- Upright side of a lifting carriage; one runs beside each mast column.
- Datum: x rearward from the column's front, y from the robot's middle, z from the floor, carriage down.
- Column face: y 295. Extending arms reach y 274.
- Welded neighbours: shelf, top at z 226, rear edge x 152; cross tube, x 52 to 152, z 770 to 930.
- Four rollers on M8 eccentric studs, 17 mm long, with 6.8 mm nuts: x 59.8 and 138.2, z 275 and 745.
- The lift belt's ends lie at x 51 to 54 round z 642. A clamp plate for both, 5 mm thick and 136 mm high, is welded in just in front of them; it and their two anchors go in from inside.
- Below z 470 a fork sweeps 453 mm about x −345, y 0. Trays begin at x 162.
- A cover's rim lies at x 40 above z 720; its lower corners, at y 293, are rounded 36 mm.
- Cables pass through three 26 mm grommets: x 67, z 550; x 104, z 250; x 128, z 690. Two M4 screws at x 67, z 503 and 515, hold an energy chain's end.
- A leg cover is held by M4 screws in the front and rear edges, at z 527 and 673.
- Load: 160 N m forward tilt from fork and tote, 730 N hoist.
- 600 a year.

All but the leg cover's screws lies in one plane, so it is a flat laser-cut plate of S235, welded to shelf and tube. The four M4 threads for those screws are drilled and tapped into its edges, at mid-thickness. The roller seats are reamed to 8.1 mm after welding, because heat would shift them.

Eight millimetres fits the narrow gap: the plate stands at y 284 to 292, 3 mm from the column and 10 mm from the arms. Plate and nut together take 14.8 mm of the 17 mm stud. Near the shelf the tilt gives only about 9 MPa.

The front edge follows its neighbours. Below z 480 it stays at x 36, which clears the fork's sweep by 22 mm; at x 12 only 3 mm would be left. Above the fork it does step out to x 12, since the belt window begins at x 46 and would otherwise leave a 10 mm strip. From z 728 it steps back behind the cover. A step at z 718, wholly below the cover, would leave only 9 mm to the window's corner, less than that strip. At z 728 it leaves 18 mm, and clears the cover's rounded corner by 3 mm.

The window is open to x 96, so the clamp plate and the anchors pass from inside. All seats and openings go right through, so one piece serves both sides.

The model, in FreeCAD:

```python
"""Carriage leg. Drawn flat in x and z: the model's Y is the height z, and its Z the plate's thickness, from 0. It is narrow where the fork swings by. Its window lays both ends of the lift belt open, and passes their anchors."""

import FreeCAD as App
import Part
from FreeCAD import Vector

PITCH = {3: 0.5, 4: 0.7, 5: 0.8, 6: 1, 8: 1.25, 10: 1.5, 12: 1.75}
CLEAR = {3: 3.4, 4: 4.5, 5: 5.5, 6: 6.6, 8: 9, 10: 11, 12: 13.5}
PX = Vector(1, 0, 0)
NX = Vector(-1, 0, 0)
UP = Vector(0, 0, 1)
TRACK_X = (38, 160)
CHAIN_AT = (67, 331.5)
CHAIN_END_Z = 509
CHAIN_HOLES = 12
LIFT_X = 104
LIFT_PULLEY_D = 100.5
LIFT_BELT_T = 2.6
SHELF_Z = (211, 226)
LEG_Y, LEG_X, LEG_TOP = (284, 292), (36, 152), 945
LEG_NOSE, LEG_STEP_Z = 12, (490, 728)  # the upper step stands clear of the window's corner, and beside the cover's rounded one
ROLLER_Z = (275, 745)
ROLLER_OFFSET = 21.8
ROLLER_SEAT = 8.1
ROLLERS = [(x, z) for x in (TRACK_X[0] + ROLLER_OFFSET, TRACK_X[1] - ROLLER_OFFSET) for z in ROLLER_Z]
ANCHOR_Z = 642
BELT_CLAMP_T = 5
BELT_CLAMP_L = 136
SERVICE_WINDOW_X = 96  # the window reaches from the clamp plate's front to here
LEG_CABLE_HOLES, GROMMET_D = ((CHAIN_AT[0], 550), (104, 250), (128, 690)), 26
COVER_X = (-37, 40)
LEG_SCREWS_Z = (527, 673)


def level(spots, z):
    return [Vector(x, y, z) for x, y in spots]


def drill(shape, d, spots, way, depth):
    return shape.cut([Part.makeCylinder(d / 2, depth, p, way) for p in spots])


def tap(shape, m, spots, way, depth, blind=False):
    """Tapped holes; a blind one is drilled three pitches deeper than its thread."""
    shape = drill(shape, m, spots, way, depth)
    if blind:
        shape = drill(shape, round(m - PITCH[m] + 0.01, 1), spots, way, depth + 3 * PITCH[m])
    return shape


def chain_screws(z):
    return [z + s * CHAIN_HOLES / 2 for s in (-1, 1)]


BELT_RUN_X = LIFT_X - LIFT_PULLEY_D / 2  # the inner face of the lift belt's front run
CLAMP_X = BELT_RUN_X - LIFT_BELT_T - BELT_CLAMP_T

(front, back), (low, high), t = LEG_X, LEG_STEP_Z, LEG_Y[1] - LEG_Y[0]
sill, lintel = (ANCHOR_Z + s * (BELT_CLAMP_L / 2 + 0.2) for s in (-1, 1))

corners = level([(front, SHELF_Z[1]), (back, SHELF_Z[1]), (back, LEG_TOP), (COVER_X[1] + 2, LEG_TOP), (COVER_X[1] + 2, high), (LEG_NOSE, high), (LEG_NOSE, low), (front, low - 10)], 0)
part = Part.Face(Part.makePolygon(corners + corners[:1])).extrude(UP * t)
part = drill(part, GROMMET_D, level(LEG_CABLE_HOLES, 0), UP, t)

window = Part.makeBox(SERVICE_WINDOW_X - CLAMP_X, lintel - sill, t, Vector(CLAMP_X, sill, 0))
window = window.makeFillet(8, [e for e in window.Edges if e.BoundBox.ZLength > t / 2 and e.CenterOfMass.x > SERVICE_WINDOW_X - 1])
part = part.cut(window)

part = drill(part, ROLLER_SEAT, level(ROLLERS, 0), UP, t)
part = drill(part, CLEAR[4], [Vector(CHAIN_AT[0], z, 0) for z in chain_screws(CHAIN_END_Z)], UP, t)
for x, way in ((LEG_NOSE, PX), (back, NX)):
    part = tap(part, 4, [Vector(x, z, t / 2) for z in LEG_SCREWS_Z], way, 9, blind=True)

result = part.removeSplitter()
Part.show(result)
```
